An airtight cushion on the side of a robot's elbow must show by its inner pressure that someone touched it. This piece is its soft outer wall.

Datum: the elbow axis and the arm's middle plane. Lengths run toward the shoulder, offsets toward the arm's back.

- A stiff 1.5 mm floor, glued in by a 5 mm rim, closes the cushion. Its underside follows radius 84 at the axis and 62 at 181 along, 15 offset, and is 120.5 from the middle plane. Past that outline's shoulder end it drops to follow the arm's flank, about 81 to 84 from the middle plane. Electronics 54 long and 34 wide, centred 60 along and 7 offset, reach 130.
- The neighbouring pad leaves a recess of radius 110 at the axis and 79 at 196 along, 11 offset, starting 65 from the middle plane.
- The padded elbow turns inside the arm's fork, up to 72 from the middle plane.
- A light touch anywhere must dent it; a harder one needs 15 mm depth over most of the floor, 9 over electronics.
- Of 2 kPa it may lose a tenth in a minute.
- Wiped daily; 200 a year.

The wall must be soft, airtight and tough, so it is moulded in TPU and given a flexible paint. At 2 mm it dents easily. The same softness lets it stretch off the mould's core, past the edge that turns inward at its back.

Its outline has radii of 106 and 75 mm, which leaves 4 mm to the neighbouring pad. It stands from 77 to 142 mm off the middle plane, 5 mm clear of the turning elbow. Above the floor that gives 142 − 2 − 122 = 18 mm of air, and 10 mm over the electronics. The outer edge is rounded 40 mm, so no corner meets a person first.

Twelve cross-shaped posts, 6 mm wide with 1.2 mm webs, hang from the wall in two rows. They end 3 mm above the floor. A light touch therefore moves only the wall and raises the pressure. A harder one lands the posts, which buckle and cushion the rest.

The part in FreeCAD (millimetres):

```python
"""Cheek pad left.

The origin lies on the shoulder axis, in the arm's middle plane. z runs along the arm to the elbow axis at 560, x toward the arm's back; the pad lies toward -y.
"""

import math
import FreeCAD as App
import Part
from FreeCAD import Vector

UPPER_ARM = 560
CABLE_SIDE = App.Placement(Vector(0, 0, 0), App.Rotation(Vector(0, 0, 1), Vector(-1, 0, 0), Vector(0, -1, 0)))
FORK_COVER = 114
ARM_CHEEK = ((UPPER_ARM, 0, 80), (384, 15, 58))
HULL = 2
SHELL = 1.5
POST, POST_GAP = (6, 1.2), 3  # width and web of the cross-shaped posts inside the soft wall, and how far they end above the shell
ARM_LINING = [(211, -61, 82, 68, 3), (341, -57, 83, 86, 3.4), (471, -54, 84, 88, 4)]
CHEEK_SKIN, CHEEK_SKIN_Y, CHEEK_EDGE = ((UPPER_ARM, 0, 106), (364, 11, 75)), (77, 142), 40
CARRIER = (52, 20, 6)
LINING_TOP = FORK_COVER + CARRIER[2] + 0.5
POSTS = [(u, v - (UPPER_ARM - u) / 16) for u in range(365, 620, 50) for v in (-32, 32)]


def polar(r, angle, at=(0, 0)):
    return at[0] + r * math.cos(math.radians(angle)), at[1] + r * math.sin(math.radians(angle))


def grown(outline, by):
    return tuple((u, v, r + by) for u, v, r in outline)


def flipped(circles):
    """Circles of the drive side, as the cable side sees them."""
    return tuple((u, -v, r) for u, v, r in circles)


def tangents(outline):
    """The direction from the first circle to the second, and the angle from it to where the tangents touch."""
    a, b = outline
    distance = math.hypot(b[0] - a[0], b[1] - a[1])
    return math.degrees(math.atan2(b[1] - a[1], b[0] - a[0])), math.degrees(math.acos((a[2] - b[2]) / distance))


def outline_face(outline, z):
    a, b = outline
    way, spread = tangents(outline)

    def on(c, angle):
        return Vector(*polar(c[2], way + angle, c), z)

    return Part.Face(Part.Wire([
        Part.Arc(on(a, spread), on(a, 180), on(a, -spread)).toShape(),
        Part.LineSegment(on(a, -spread), on(b, -spread)).toShape(),
        Part.Arc(on(b, -spread), on(b, 0), on(b, spread)).toShape(),
        Part.LineSegment(on(b, spread), on(a, spread)).toShape(),
    ]))


def rounded(solid, low=0, high=0):
    """Rounds the edges of the lowest and of the highest face."""
    for radius, end in ((low, 0), (high, -1)):
        if radius > 0:
            flats = [f for f in solid.Faces if isinstance(f.Surface, Part.Plane)]
            flats.sort(key=lambda f: f.CenterOfMass.z)
            solid = solid.makeFillet(radius, flats[end].OuterWire.Edges)
    return solid


def slab(outline, z0, z1, edge=0):
    return rounded(outline_face(outline, z0).extrude(Vector(0, 0, z1 - z0)), high=edge)


def section(z, x0, x1, half, fullness):
    """A smooth outline across z; fullness 2 is an ellipse, 5 nearly square."""
    points = []
    for k in range(24):
        c, s = polar(1, 15 * k + 179)
        r = (abs(c) ** fullness + abs(s) ** fullness) ** (-1 / fullness)
        points.append(Vector((x0 + x1) / 2 + (x1 - x0) / 2 * r * c, half * r * s, z))
    loop = Part.BSplineCurve()
    loop.interpolate(Points=points, PeriodicFlag=True, Parameters=[float(k) for k in range(25)])
    return Part.Wire([loop.toShape(0, 12), loop.toShape(12, 24)])


def on_cable_side(shape):
    """A shape drawn on the cable side of the link, in the link's own frame."""
    return shape.transformed(CABLE_SIDE.toMatrix())


def largest(shape):
    return max(shape.Solids, key=lambda s: s.Volume)


def cheek_skin(i):
    outer = slab(grown(flipped(CHEEK_SKIN), -i), CHEEK_SKIN_Y[0] + i, CHEEK_SKIN_Y[1] - i, CHEEK_EDGE - i)
    return on_cable_side(rounded(outer, low=4 - i))


def cheek_lining():
    arm_lining = Part.makeLoft([section(*row) for row in ARM_LINING], True, False, False, 8)
    over_the_cover = slab(grown(flipped((ARM_CHEEK[0], (ARM_CHEEK[1][0] - 5, *ARM_CHEEK[1][1:]))), 4), 0, LINING_TOP, 14)
    return arm_lining.fuse(on_cable_side(over_the_cover))


def post(u, v):
    width, web = POST
    z0 = LINING_TOP + SHELL + POST_GAP
    along = Part.makeBox(width, web, 150 - z0, Vector(u - width / 2, v - web / 2, z0))
    across = Part.makeBox(web, width, 150 - z0, Vector(u - web / 2, v - width / 2, z0))
    return on_cable_side(along.fuse(across).removeSplitter())


def hollow():
    """The room in a hull. Its posts stand clear of the shell, so that a touch anywhere dents the pad; then they buckle, and cushion the braking."""
    return largest(cheek_skin(HULL).cut([post(u, v) for u, v in POSTS]))


def make_cheek_pad_left():
    """The soft wall of a pad, open toward the link."""
    return cheek_skin(0).cut(hollow()).cut(cheek_lining()).removeSplitter()


result = make_cheek_pad_left()
Part.show(result)
```
